This is the fixed half of a hand tube bender. One hand holds it while a shoe on a swinging link wraps tube round it.

Datum: pivot axis; z = 0 lies 1 mm in front of the link.

- Tubes: 9.53, 7.94 and 6.35 mm. Centre lines at radii 24.6, 25.6 and 26.5 mm, z = 8.0, 20.1 and 30.6 mm.
- Shoe face: 27 mm from the axis, z = 0 to 37.
- Pivot pin: 11.9 mm journal, 15.9 mm from link to 16 mm head.
- Link: 18 × 8 mm, 49.5 mm between pins; stop it 4° before zero and 11° past 180°.
- The shoe's lug reaches z = −4.5 and crosses the handle.
- Tube enters sideways from the front. Its tail must be held; it pushes outward with up to 1,040 N.
- Hand: 200 N at most.
- Show 30°, 45°, 60° and 90° bends.
- Length under 300 mm; wet sites.
- 50,000 a year; only holes may be machined.

Wheel, tail support and grip have to stay in line under load, so they are one piece: aluminium A380, pressure die cast along the pivot axis, then painted. Two side cores form the grooves, which are 0.1 mm wider than the tubes after painting.

The tail bears on a straight hook, parallel to the pivot. The wheel is cut away on a slant behind zero to let the tube in.

The handle drops 15 mm between wheel and grip so that the shoe and its lug can cross it. That offset twists the neck, so the channel in its back leaves a 7 mm floor. A foot and a pad form the link's two stops.

A 14.5 mm web carries the 12 mm reamed bore. With a 1 mm hub it fills 15.5 of the pin's 15.9 mm, so the pivot stays free. The wheel's hollow front takes the pin's head. Ticks every 15° are cast into its rim.

The model, in build123d:

```python
"""Former handle."""

from build123d import *

TUBES = (9.525, 7.94, 6.35)
BEND_R = (24.6, 25.6, 26.5)  # centre lines: the tubes' outsides pass 0.11 to 0.16 from the hook's drafted face
PAINT = 0.03
GROOVE_PLAY = 0.1
FORMER_R, DEPTH = 26.5, 37
GROOVES = [d + GROOVE_PLAY + 2 * PAINT for d in TUBES]
FLANGE = (DEPTH - sum(GROOVES)) / (len(GROOVES) + 1)
GROOVE_Z = [(i + 1) * FLANGE + sum(GROOVES[:i]) + d / 2 for i, d in enumerate(GROOVES)]
DRAFT, CORE_DRAFT, POCKET_DRAFT, STOP_DRAFT = 1.5, 3, 2, 0.5  # outside, shallow cores, deep cores, stop faces
EDGE, FACE_EDGE, BLEND, ROOT_ROUND = 0.8, 0.6, 1.2, 2
GRIP_T, GRIP_ROUND, RIM, RIM_ROUND = 12, 2.5, 4.4, 1.2
PANEL_DEPTH, PANEL_DRAFT, PANEL_END = 4.5, 10, 6.2
TICK_L, TICK_W, TICK_DEPTH = 2.2, 0.8, 0.3
BORE, BORE_CHAMFER, WALL = 12, 0.4, 4  # pivot bore, and the wall over the cored pockets
HUB_D, HUB_H, HUB_DRAFT = 15.6, 1, 30  # a low hub bears on the link, whose edges thus clear the stops' root radii
FAR = 300  # beyond any piece
WEB_T, HOLLOW_R, HOLLOW_DRAFT, HOLLOW_SKEW, LEG_TIP = 14.5, 15, 6, 4, 1.4
WEB = [(-34, 34, 0), (-34, -1.5, 0), (-2.6, -30.5, 4), (11.4, -30.5, 2.5), (11.4, -7.8, 1), (34, -7, 0), (34, 34, 0)]
SCALE_R, SCALE_STEP, SCALE_MAIN, SCALE_END, SCALE_TICK, MAIN_TICK = 24.4, 15, 45, 180, 2.8, 1.5
PIP_AT, PIP_D, PIP_H = (-11, 3), 3, 0.8  # on the hollow's floor
RUN_OUT = 30  # degrees by which curved grooves run on past their ends, before they are trimmed
LOAD_ANGLE, LOAD_R = 27, 26  # the slant at which a tube is laid in, and the middle flanges' reach from the pin on that side
BAR = [(-42.5, -18.6, 3), (-42.5, -35.2, 3), (128, -35.2, 200), (174, -28.6, 25), (185, -31.6, 7),
       (257, -10, 7.5), (167, -5.4, 10), (152, -11, 22), (62, -11, 25), (34, -18.6, 30)]
ARM_Z, GRIP_Z, CRANK_FROM, CRANK_TO, CRANK_R, BAR_PANEL_X = -1, -16, 16, 56, 24, 68
ROOT_Z, PARTING = ARM_Z - WALL, GRIP_ROUND + 0.2  # the hook rises from inside the arm; the dies part just past the bar's rounded edge
LINK_FORWARD, LINK_BACK = -11, 184
PAD_AT, PAD_L, PAD_W, PAD_Z = 45, 9, 7, -5.5
FOOT_X, FOOT_L, FOOT_Z, FOOT_CLEAR = -21, 35, -8, 4
HOOK_ROOT, HOOK_TIP = (-42, -29.35, -34.1, -19, 3.3), (-38.8, -29.9, -32.8, -20, 2.2)
HOOK_NOSE, FLUTE_R, FLUTE_DEPTH = 3.5, 6, 0.8
RING_R, RING_W, RING_SPAN, RING_STARTS = 13, 6.5, 70, (5, 120)
TONGUE_POCKET, HOOK_POCKET = (1.5, -25.3, 12, 4.6), (-34.5, -27, 4.4, 4)  # x, y, length, width
FOOT_POCKET = [(-13, -8.6, 1.5), (-10, -16.5, 3), (5, -16.5, 3), (5, -8.6, 1.5)]  # it also clears the link's end
NECK_POCKET = [(-38.5, -22.2, 4), (-38.5, -31.5, 4), (65, -31.5, 6), (65, -14.2, 6), (34, -22.2, 30)]
NECK_FLOOR, CORE_END = 7, 7.5  # the crank twists the neck, so its channel is shallow; the cores in its floor end at this z
LINK_W = 18


def outline(corners):
    """A face from corners (x, y, radius), listed anticlockwise."""
    with BuildSketch(mode=Mode.PRIVATE) as face:
        Polygon(*[c[:2] for c in corners], align=None)
        for x, y, radius in corners:
            if radius:
                fillet(face.vertices().sort_by_distance((x, y, 0))[0], radius)
    return face.sketch


def slot(x, y, length, width):
    with BuildSketch(mode=Mode.PRIVATE) as face:
        with Locations((x, y)):
            SlotOverall(length, width)
    return face.sketch


def disc(x, y, d):
    with BuildSketch(mode=Mode.PRIVATE) as face:
        with Locations((x, y)):
            Circle(d / 2)
    return face.sketch


def level(part, z):
    """The flat faces of a part that lie at height z."""
    return part.faces().filter_by(Plane.XY).filter_by_position(Axis.Z, z - 0.01, z + 0.01)


def drafted(sketch, z_from, z_to, angle=DRAFT, end_round=0):
    """A prism that narrows from z_from to z_to."""
    base = Plane((0, 0, z_from), z_dir=(0, 0, z_to - z_from))
    with BuildPart(mode=Mode.PRIVATE) as prism:
        extrude(Pos(0, 0, z_from) * sketch, amount=abs(z_to - z_from), dir=base.z_dir)
        draft(prism.faces() - prism.faces().filter_by(Plane.XY), base, angle)
        if end_round:
            fillet(level(prism, z_to).edges(), end_round)
    return prism.part


def panel(corners, start):
    """The mouth of a grip's sunk panel: one rim inside the outline, with a round end at x = start."""
    with BuildSketch(mode=Mode.PRIVATE) as mouth:
        add(outline(corners))
        split(bisect_by=Plane.YZ.offset(start - RIM))
        offset(amount=-RIM)
        fillet(mouth.vertices().group_by(Axis.X, tol_digits=2)[0], PANEL_END)
    return mouth.sketch


def side_edges(part):
    """The edges at which a part's upright walls end."""
    edges = [e for f in part.faces() if abs(f.normal_at().Z) < 0.1 for e in f.edges()]
    return ShapeList(e for e in edges if edges.count(e) == 1)


def tick(place, length=TICK_L):
    """An engraved line on the front face."""
    return place * drafted(slot(0, 0, length, TICK_W), DEPTH, DEPTH - TICK_DEPTH, PANEL_DRAFT)


def hub():
    return drafted(disc(0, 0, HUB_D), 0, -HUB_H, HUB_DRAFT)


def behind_bar(depth):
    """All that lies more than depth behind the front face of the cranked bar."""
    with BuildPart(mode=Mode.PRIVATE) as side:
        with BuildSketch(Plane.XZ):
            add(outline([(-FAR, ARM_Z, 0), (-FAR, -FAR, 0), (FAR, -FAR, 0), (FAR, GRIP_Z, 0),
                         (CRANK_TO, GRIP_Z, CRANK_R), (CRANK_FROM, ARM_Z, CRANK_R)]))
            offset(amount=-depth)
        extrude(amount=FAR, both=True)
    return side.part


def former_bar():
    """Arm, neck and grip, with rounded edges and a panel on each side."""
    with BuildPart(mode=Mode.PRIVATE) as bar:
        add(drafted(outline(BAR), 0, GRIP_Z - GRIP_T - 1))
        add(behind_bar(0), mode=Mode.INTERSECT)
        add(behind_bar(GRIP_T), mode=Mode.SUBTRACT)
        fillet(side_edges(bar), GRIP_ROUND)
        for z, depth in ((GRIP_Z, -PANEL_DEPTH), (GRIP_Z - GRIP_T, PANEL_DEPTH)):
            add(drafted(panel(BAR, BAR_PANEL_X), z, z + depth, PANEL_DRAFT, EDGE), mode=Mode.SUBTRACT)
            fillet(level(bar, z)[0].inner_wires()[0].edges(), RIM_ROUND)
    return bar.part


def former_foot():
    """Ties the wheel's back to the arm, and stops the link's back swing before the closed shoe can touch the flanges."""
    with BuildSketch(mode=Mode.PRIVATE) as plan:
        with Locations((FOOT_X, 0)):
            Rectangle(FOOT_L, FOOT_L, align=(Align.MIN, Align.MAX))
        for angle in (LINK_FORWARD - FOOT_CLEAR, LINK_BACK - 180):
            split(bisect_by=Plane.XZ.rotated((0, 0, angle)).offset(LINK_W / 2))
        fillet(plan.vertices(), BLEND)
    return drafted(plan.sketch, 0, FOOT_Z, DRAFT, EDGE)


def neck_pad():
    """Ends the bending stroke; the shoe's lug passes over it."""
    with BuildSketch(mode=Mode.PRIVATE) as plan:
        with Locations(Rot(0, 0, LINK_FORWARD) * Pos(PAD_AT, -LINK_W / 2)):
            RectangleRounded(PAD_L, PAD_W, BLEND, align=(Align.MIN, Align.MAX))
    return drafted(plan.sketch, GRIP_Z - WALL, PAD_Z, STOP_DRAFT, FACE_EDGE)


def former_wheel():
    """The hollow half wheel with three grooves, and the tongue on which it stands on the arm."""
    with BuildPart(mode=Mode.PRIVATE) as wheel:
        with BuildSketch(Plane.XZ.rotated((0, 0, -RUN_OUT))) as grooved:
            Rectangle(FORMER_R, DEPTH, align=Align.MIN)
            for d, r, z in zip(GROOVES, BEND_R, GROOVE_Z):
                with Locations((r, z)):
                    Circle(d / 2, mode=Mode.SUBTRACT)
                    if r < FORMER_R - EDGE:  # a groove deeper than half its tube is a U with drafted walls
                        for side in (-1, 1):
                            Rectangle(d, d, side * CORE_DRAFT, (Align.MIN, Align.CENTER), Mode.SUBTRACT)
            fillet(grooved.vertices().group_by(Axis.X, tol_digits=2)[-1], EDGE)
        # Straight before zero, and round past the scale's end to allow for springback
        revolve(axis=Axis.Z, revolution_arc=SCALE_END + RUN_OUT)
        extrude(wheel.faces().filter_by(Plane.XZ), amount=DEPTH)
        Box(HOLLOW_R, DEPTH, DEPTH, align=(Align.MIN, Align.MAX, Align.MIN))
        add(former_foot())
        fillet(level(wheel, 0)[0].inner_wires()[0].edges(), EDGE)
        front, back = (drafted(outline(WEB), ARM_Z - PARTING, z) for z in (DEPTH + 1, FOOT_Z - 1))
        add(front + back, mode=Mode.INTERSECT)
        # The hollow, open to the front
        with BuildSketch(Plane.XY.offset(WEB_T)):
            with PolarLocations(DEPTH / 2, 1, HOLLOW_SKEW - 90):
                SlotCenterToCenter(DEPTH, 2 * HOLLOW_R)
        extrude(amount=DEPTH, taper=-HOLLOW_DRAFT, mode=Mode.SUBTRACT)
        leg_tip = wheel.edges().sort_by_distance((-HOLLOW_R, -HOLLOW_R, (WEB_T + DEPTH) / 2))[0]
        fillet(leg_tip, LEG_TIP)
        for z in (DEPTH, WEB_T):
            fillet(level(wheel, z).edges(), FACE_EDGE)
        add(drafted(disc(*PIP_AT, PIP_D), WEB_T, WEB_T + PIP_H, PANEL_DRAFT, FACE_EDGE))
        # The middle flanges' corners are cut back, so that the largest tube passes between them, the hook and the opened shoe
        with BuildSketch(Plane.XY.offset(GROOVE_Z[0])):
            with PolarLocations(LOAD_R, 1, SCALE_END + LOAD_ANGLE):
                Rectangle(FLANGE, FORMER_R, align=(Align.MIN, Align.CENTER))
        extrude(amount=GROOVE_Z[-1] - GROOVE_Z[0], mode=Mode.SUBTRACT)
        # The scale of bend angles
        for angle in range(0, SCALE_END + 1, SCALE_STEP):
            length = SCALE_TICK if angle % SCALE_MAIN else MAIN_TICK
            add(tick(Rot(0, 0, angle) * Pos(SCALE_R - length / 2, 0), length), mode=Mode.SUBTRACT)
    return wheel.part


def hook_section(x0, x1, y0, y1, radius):
    with BuildSketch(mode=Mode.PRIVATE) as section:
        add(outline([(x0, y0, radius), (x1, y0, radius), (x1, y1, HOOK_NOSE), (x0, y1, radius)]))
        with Locations((x0 + FLUTE_DEPTH - FLUTE_R, (y0 + y1) / 2)):
            Circle(FLUTE_R, mode=Mode.SUBTRACT)
        fillet(section.vertices().sort_by_distance((x0, (y0 + y1) / 2, 0))[:2], 2 * EDGE)
    return section.sketch


def former_hook():
    with BuildPart(mode=Mode.PRIVATE) as hook:
        loft([Pos(0, 0, ROOT_Z) * hook_section(*HOOK_ROOT), Pos(0, 0, DEPTH) * hook_section(*HOOK_TIP)])
        fillet(level(hook, DEPTH).edges(), FACE_EDGE)
    return hook.part


def neck_pocket():
    """The channel in the back of arm and neck; its floor follows the crank."""
    with BuildPart(mode=Mode.PRIVATE) as pocket:
        add(drafted(outline(NECK_POCKET), GRIP_Z - GRIP_T, 0, POCKET_DRAFT))
        add(behind_bar(NECK_FLOOR), mode=Mode.INTERSECT)
        fillet(side_edges(pocket).filter_by_position(Axis.Z, GRIP_Z - GRIP_T / 2, 0), EDGE)
    return pocket.part


with BuildPart() as handle:
    add(former_bar())
    for post, radius in ((former_hook(), ROOT_ROUND), (former_wheel(), ROOT_ROUND), (neck_pad(), BLEND)):
        add(post)
        fillet(handle.edges(Select.NEW), radius)
    add(hub())
    for start in RING_STARTS:
        with BuildSketch(mode=Mode.PRIVATE) as ring:
            with BuildLine(mode=Mode.PRIVATE):
                arc = CenterArc((0, 0), RING_R, start, RING_SPAN)
            SlotArc(arc, RING_W)
        add(drafted(ring.sketch, 0, WEB_T - WALL, CORE_DRAFT, EDGE), mode=Mode.SUBTRACT)
    add(drafted(outline(FOOT_POCKET), FOOT_Z - 1, WEB_T - WALL, POCKET_DRAFT, EDGE), mode=Mode.SUBTRACT)
    add(neck_pocket(), mode=Mode.SUBTRACT)
    for mouth in (TONGUE_POCKET, HOOK_POCKET):
        add(drafted(slot(*mouth), ARM_Z - NECK_FLOOR - 1, CORE_END, POCKET_DRAFT, EDGE), mode=Mode.SUBTRACT)
    with Locations((0, 0, WEB_T)):
        CounterSinkHole(BORE / 2, BORE / 2 + BORE_CHAMFER, counter_sink_angle=90)

result = handle.part
```
